- Second shaft of a hoist's gearbox: it drives the load gear and carries a brake that the load itself screws shut.
- Positions run from the outer face of bearing 6305 (25 × 62 × 17), which fills 0 to 17.
- Load gear: 68 teeth, spur, module 2.5, shift −0.4, from 19 to 65, centres 100 mm, ratio 5.67.
- Brake flange, 66.5 to 81: must turn with the shaft, and is pressed toward the load gear.
- Clutch hub, 83 to 120: nut thread Tr 28 × 18 P3, six starts, right-hand.
- Bearing 6204 (20 × 47 × 14), 123 to 137. It is fitted last, and no fitting force may pass through the 6305.
- The blind housings end at −1 and 138.
- Torque 165 Nm at rated load, 234 Nm when the overload clutch slips. The brake's clamping force is then about 16.7 and 23.7 kN.
- 147 rpm, in oil. Yearly need: 3,000.

Twelve teeth of module 2.5 have their roots at 25.8 mm, hardly more than the 25 mm bearing seat. A bored pinion has no room, so the teeth are hobbed on the shaft. At 234 Nm they carry 234 / 0.015 = 15.6 kN, which calls for case-hardened 20MnCr5.

The same teeth run on under the brake flange, turned down from 37 to 30.9 mm. There they serve as splines, and the step where the full teeth begin takes the clamping force.

Between splines and screw lies a neck of 24.4 mm with 2 mm fillets. The clamp alone pulls it with 23.7 kN / 468 mm² = 51 MPa.

For 1 mm beside the 6305 the teeth are cut to 33 mm, so that they bear on its inner ring only.

An M6 thread, 12 mm deep, in the small end lets a screw and sleeve draw the 6204 on against the shaft itself. That end is left soft when the rest is hardened.

CAD program (CadQuery, mm):

```python
"""Pinion shaft. The outer face of bearing 6305 lies at z = 52, so each z is 52 more than the brief's position."""

from math import acos, cos, degrees, pi, radians, sin, tan
import cadquery as cq

SLOW_M = 2.5
SLOW_PINION = 12
SHIFT, BACKLASH = 0.4, 0.08
SECOND_PINION = (SLOW_M, SLOW_PINION, SHIFT)
BEARINGS = {"6305": (25, 62, 17), "6204": (20, 47, 14)}
JOURNAL = 0.01
UNDERCUT_R = 0.6
UNDERCUT_DEPTH = 0.3
UNDERCUT_L = 2.5
THREADS = {6: (1, 5)}  # pitch, tap drill
GROOVE_R = 2
PARTITION = (175, 181)
LAY_BEARING_AT = 52
BRAKE_FLANGE = (118.5, 124.4)
STUB_D = 31
SCREW_NECK = (128, 138)
SCREW_D, SCREW_PITCH, SCREW_STARTS, SCREW_FLANK, CREST_PLAY = 28, 3, 6, 15, 0.25  # the load brake's screw, ISO 2901 Tr 28 x 18 P3: 12 degrees, so it can't lock
SCREW_LEAD, SCREW_ROOT = SCREW_PITCH * SCREW_STARTS, SCREW_D - SCREW_PITCH - 2 * CREST_PLAY
DRAW_THREAD, DRAW_THREAD_L = 6, 12  # in the pinion shaft's end, to draw its bearing on by
LAY_BOSS = LAY_BEARING_AT + BEARINGS["6305"][2]
PINION_SEATS = [BEARINGS[number][0] + JOURNAL for number in ("6305", "6204")]
LEAD = 0.5


def polar(r, angle):
    return r * cos(radians(angle)), r * sin(radians(angle))


def tip_d(module, teeth, shift=0):
    return module * (teeth + 2 + 2 * shift)


def toothed(z, flank, root, teeth, turn=0):
    """A toothed section; the flank is (radius, half the tooth's angle) from foot to tip."""
    (start, foot), (tip, _), step = flank[0], flank[-1], 360 / teeth
    section = cq.Workplane("XY", origin=(0, 0, z))
    for middle in (turn + step * k for k in range(teeth)):
        rise, fall = ([polar(r, middle + side * a) for r, a in flank] for side in (-1, 1))
        section = section.spline(rise).threePointArc(polar(tip, middle), fall[-1]).spline(fall[::-1])
        if root < start:
            section = section.lineTo(*polar(root, middle + foot))
        section = section.threePointArc(polar(root, middle + step / 2), polar(root, middle + step - foot))
        if root < start:
            section = section.lineTo(*polar(start, middle + step - foot))
    return section.close()


def involute(z, module, teeth, shift=0, turn=0, backlash=BACKLASH):
    """The section of a 20 degree gear, with a tooth at the angle turn."""
    pressure = radians(20)
    pitch = module * teeth / 2
    base, tip, root = pitch * cos(pressure), pitch + module * (1 + shift), pitch - module * (1.25 - shift)
    half = (pi / 2 + 2 * shift * tan(pressure)) / teeth - backlash / 2 / pitch + tan(pressure) - pressure
    start = max(base, root)
    radii = [start + (tip - start) * (k / 5) ** 1.5 for k in range(6)]
    return toothed(z, [(r, degrees(half - tan(acos(base / r)) + acos(base / r))) for r in radii], root, teeth, turn)


def brake_screw(start, end):
    """The right-handed trapezoidal thread."""
    root, pitch_r = SCREW_ROOT / 2, SCREW_D / 2 - SCREW_PITCH / 4
    flank = [(r, 360 / SCREW_LEAD * (SCREW_PITCH / 4 + (pitch_r - r) * tan(radians(SCREW_FLANK))))
             for r in (root + (SCREW_D - SCREW_ROOT) * k / 6 for k in range(4))]
    section = toothed(start, flank, root, SCREW_STARTS, 360 * start / SCREW_LEAD)
    return section.twistExtrude(end - start, 360 * (end - start) / SCREW_LEAD)


def undercut(seat, shoulder, back):
    """The grinding relief where a seat meets a shoulder; back is the seat's side of it."""
    r, slope = seat / 2, UNDERCUT_DEPTH / tan(radians(15))
    floor = r - UNDERCUT_DEPTH
    return (
        cq.Workplane("XZ")
        .moveTo(r + UNDERCUT_DEPTH, shoulder + back * (UNDERCUT_L + slope))
        .lineTo(floor, shoulder + back * (UNDERCUT_L - slope))
        .lineTo(floor, shoulder + back * UNDERCUT_R)
        .tangentArcPoint((floor + UNDERCUT_R, shoulder), relative=False)
        .lineTo(r + UNDERCUT_R, shoulder)
        .close()
        .revolve(360, (0, 0, 0), (0, 1, 0))
    )


middle = sum(SCREW_NECK) / 2
journal, tip = PINION_SEATS
over_teeth = tip_d(*SECOND_PINION) + 1

# The teeth, turned down, spline the brake flange; beyond them lie a neck and the load brake's screw.
envelope = (
    cq.Workplane("XZ")
    .polyline([
        (0, LAY_BOSS), (33 / 2, LAY_BOSS), (33 / 2, LAY_BOSS + 1), (over_teeth / 2, LAY_BOSS + 1),
        (over_teeth / 2, BRAKE_FLANGE[0]), ((STUB_D - 0.1) / 2, BRAKE_FLANGE[0]),
        ((STUB_D - 0.1) / 2, middle), (0, middle),
    ])
    .close()
    .revolve(360, (0, 0, 0), (0, 1, 0))
)
pinion = involute(LAY_BOSS, *SECOND_PINION).extrude(middle - LAY_BOSS).intersect(envelope)

lower_journal = (
    cq.Workplane("XY", origin=(0, 0, LAY_BEARING_AT))
    .circle(journal / 2)
    .extrude(LAY_BOSS - LAY_BEARING_AT)
    .faces("<Z")
    .chamfer(LEAD)
    .cut(undercut(journal, LAY_BOSS, -1))
)
upper_journal = (
    cq.Workplane("XY", origin=(0, 0, PARTITION[0]))
    .circle(tip / 2)
    .extrude(BEARINGS["6204"][2])
    .faces(">Z")
    .chamfer(LEAD)
    .cut(undercut(tip, PARTITION[0], 1))
)

neck_r = (SCREW_ROOT - 0.1) / 2
neck = (
    cq.Workplane("XZ")
    .moveTo(SCREW_D, SCREW_NECK[0])
    .lineTo(neck_r + GROOVE_R, SCREW_NECK[0])
    .tangentArcPoint((neck_r, SCREW_NECK[0] + GROOVE_R), relative=False)
    .lineTo(neck_r, SCREW_NECK[1] - GROOVE_R)
    .tangentArcPoint((neck_r + GROOVE_R, SCREW_NECK[1]), relative=False)
    .lineTo(SCREW_D, SCREW_NECK[1])
    .close()
    .revolve(360, (0, 0, 0), (0, 1, 0))
)

# A blind thread, drilled three pitches deeper.
pitch, drill = THREADS[DRAW_THREAD]
result = (
    pinion
    .union(brake_screw(middle, PARTITION[0]))
    .cut(neck)
    .union(lower_journal)
    .union(upper_journal)
    .faces(">Z")
    .workplane(origin=(0, 0, 0))
    .cboreHole(drill, DRAW_THREAD, DRAW_THREAD_L, DRAW_THREAD_L + 3 * pitch)
)
```
